All lines into our welding robot arrive at one plate on the back of its base. Please design that plate.

The base has an opening 164 mm wide, from 41 mm below to 45 mm above the datum, which is the middle of the plate. Six M5 threads lie round it, at 92 mm to either side and at heights of −47, 0 and +47 mm.

It carries:
- two rectangular connectors: cut-out 35 × 66 mm, M4 screws at 32 × 83 mm, levers sweeping 57 × 118 mm;
- one round connector: 23 mm hole, 38 mm square flange, M4 screws on a 29 mm square;
- one M14 gas union, 19 mm across flats.

Plugs are latched by hand, with roughly 100 N. Fitters must be able to change a connector from outside. Workshop dust and spatter. 1,500 a year.

Everything here is a flat pattern of holes, so I laser cut it from 4 mm S235 and powder coat it. At this volume a punching tool isn't needed.

Width is the tight direction. Between the heads of the fixing screws there is about 174 mm. I stand both rectangular connectors upright, 66 mm apart, which leaves 9 mm between their levers. The round connector and the gas union share a third column, one above the other. The whole row takes about 166 mm.

The twelve connector screws are threaded into the plate itself. Four millimetres give an M4 screw nearly six turns, enough for a hand load, and they need no loose nuts inside the box. A connector therefore comes off from outside. The screws mustn't stand out behind the plate, because those of the rectangular connectors reach 0.5 mm past the upper and lower edges of the base's opening: with 4 mm connector flanges they are M4 × 8. The gas union passes a 14.4 mm hole and has its own lock nut.

The plate measures 200 × 114 mm, with 5.5 mm holes for the six fixing screws.

The model, in build123d:

```python
"""Socket plate, lying on its outer face. x runs from its middle to the left, as seen from outside; y is the height, and the datum lies at y = 67."""

import math
from build123d import *

UP = (0, 0, 1)
AHEAD = (1, 0, 0)
LEFT = (0, 1, 0)


def spot(way, level, a=0, b=0):
    """The point at level on the axis of way; a and b are its other two coordinates, in the order x, y, z."""
    point = [a, b]
    point.insert([abs(w) for w in way].index(1), level)
    return Vector(*point)


def facing(way, level, a=0, b=0):
    return Plane(spot(way, level, a, b), x_dir=LEFT if way[0] else AHEAD, z_dir=way)


def grid(first, second):
    return [(a, b) for a in first for b in second]


def rect(a0, a1, b0, b1, r=0):
    return [(a0, b0, r), (a1, b0, r), (a1, b1, r), (a0, b1, r)]


def outline(plane, corners):
    """A sketch through corners (a, b), or (a, b, radius) where the corner is rounded."""
    points, ends = [Vector(c[0], c[1]) for c in corners], []
    for k, corner in enumerate(corners):
        p, r = points[k], corner[2] if len(corner) > 2 else 0
        back, on = (points[k - 1] - p).normalized(), (points[(k + 1) % len(points)] - p).normalized()
        half = math.acos(max(-1, back.dot(on))) / 2
        ends.append((p + back * (r / math.tan(half)), p + (back + on).normalized() * (r / math.sin(half) - r), p + on * (r / math.tan(half))) if r else (p,))
    with BuildSketch(plane) as drawing:
        with BuildLine():
            for here, ahead in zip(ends, ends[1:] + ends[:1]):
                if len(here) == 3:
                    ThreePointArc(*here)
                if (ahead[0] - here[-1]).length > 1e-4:
                    Line(here[-1], ahead[0])
        make_face()
    return drawing.sketch


def sketch(way, level, corners):
    """An outline on the plane that faces way, given in the piece's own coordinates."""
    plane = facing(way, level)
    return outline(plane, [(c[0], c[1] * sum(plane.y_dir), *c[2:]) for c in corners])


CLEARANCE = {3: 3.4, 4: 4.5, 5: 5.5, 6: 6.6, 8: 9, 10: 11, 12: 13.5}  # ISO 273 medium


def through(way, level, at, d, depth):
    """Plain holes of a cut or bought piece."""
    with Locations(*(facing(way, level, *p).location for p in at)):
        Cylinder(d / 2, depth, align=(Align.CENTER, Align.CENTER, Align.MAX), mode=Mode.SUBTRACT)


PLATE_T = 4
SOCKET_PLATE = rect(-100, 100, 10, 124, 6)
SOCKET_PLATE_SCREWS = grid((-92, 92), (20, 67, 114))
SOCKETS, SOCKET_CUT, SOCKET_SCREWS = [(56, 69), (-10, 69)], (35, 66), grid((-16, 16), (-41.5, 41.5))  # size 10B industrial connectors, upright
WELDING_AT, WELDING_CUT, WELDING_SCREWS = (-62, 90), 23, grid((-14.5, 14.5), (-14.5, 14.5))  # size 20 round connector
GAS_INLET, GAS_INLET_D = (-62, 46), 14


def around(centre, points):
    """Points, or the corners of an outline, moved to a centre."""
    return [(centre[0] + a, centre[1] + b, *r) for a, b, *r in points]


def plate(corners, thickness, holes=(), windows=()):
    """holes: (places, diameter); windows: outlines."""
    with BuildPart() as piece:
        extrude(sketch(UP, 0, corners), thickness)
        for at, d in holes:
            through(UP, thickness, at, d, thickness)
        for window in windows:
            extrude(sketch(UP, 0, window), thickness, mode=Mode.SUBTRACT)
    return piece.part


SOCKET_TAPS = [p for centre in SOCKETS for p in around(centre, SOCKET_SCREWS)] + around(WELDING_AT, WELDING_SCREWS)

windows = [rect(a - SOCKET_CUT[0] / 2, a + SOCKET_CUT[0] / 2, b - SOCKET_CUT[1] / 2, b + SOCKET_CUT[1] / 2, 3) for a, b in SOCKETS]

result = plate(SOCKET_PLATE, PLATE_T, [(SOCKET_PLATE_SCREWS, CLEARANCE[5]), (SOCKET_TAPS, 4), ([GAS_INLET], GAS_INLET_D + 0.4), ([WELDING_AT], WELDING_CUT)], windows)
```
